Each rotor of a heavy spraying drone has two folding blades, held between a hub below and this part above.

Datum: the rotor's axis, on the hub's top face.

- Blade pivots lie 43 mm to each side. Each is an M8 screw from above, through an 11.95 mm sleeve that ends 16.8 mm up.
- Each blade root is 34 mm wide and turns between friction washers 32 mm across. A spring washer on top must press against a flat face at 16.8 mm.
- The blades swing 116 degrees either way to park.
- Per blade at full thrust: 295 N of lift, acting 455 mm outside the pivot, and 5.4 kN of centrifugal pull, half of it taken here.
- Symmetrical, for balance; as light as the load allows.
- Rain, pesticide, sun. 8,000 a year.

The pull is harmless: 2.7 kN over 160 mm2 at the narrowest place makes 17 MPa. Lift decides. Each blade levers at its root with 295 N x 0.455 m = 134 N m. Across the 32 mm washers that pushes the plate's end up with 4.2 kN, 16 mm outside the pivot. If the plate takes all of it in bending, that is 67 N m, or about 315 MPa at its middle. 6061 would yield at 240 MPa, so it is 7075-T6 with about 500 MPa.

The outline is a plain slot shape, 120 x 34 mm, as wide as the blade roots, so it covers the washers. It is milled from 8 mm plate, whose flat underside is the washers' face.

The M8 screws are countersunk flush and centre the plate on both pivots. A slot of 44 x 14 mm in the middle saves about 13 g, and the stress above already counts it.

The model, in build123d:

```python
"""Top plate. Its underside is at z = 0 here, which is 16.8 mm above the hub's top face."""

from build123d import *

CLEAR = {3: 3.4, 4: 4.5, 5: 5.5, 6: 6.6, 8: 9}
PIVOT_X = 43
TOP_PLATE_W = 34
TOP_PLATE_T = 8
SIDES = (1, -1)


def spun(outline):
    """A body of revolution about Z from its (radius, height) corners."""
    with BuildPart() as part:
        with BuildSketch(Plane.XZ):
            Polygon(*outline, align=None)
        revolve(axis=Axis.Z)
    return part.part


def countersunk(d, depth):
    """A hole for an ISO 10642 screw, going down from the origin."""
    rim, bore = 1.12 * d, CLEAR[d] / 2
    return spun([(0, 1), (rim, 1), (rim, 0), (bore, bore - rim), (bore, -depth), (0, -depth)])


with BuildPart() as plate:
    with BuildSketch():
        SlotCenterToCenter(2 * PIVOT_X, TOP_PLATE_W)
        SlotOverall(44, 14, mode=Mode.SUBTRACT)
    extrude(amount=TOP_PLATE_T)
    with Locations([(side * PIVOT_X, 0, TOP_PLATE_T) for side in SIDES]):
        add(countersunk(8, TOP_PLATE_T), mode=Mode.SUBTRACT)

result = plate.part
```
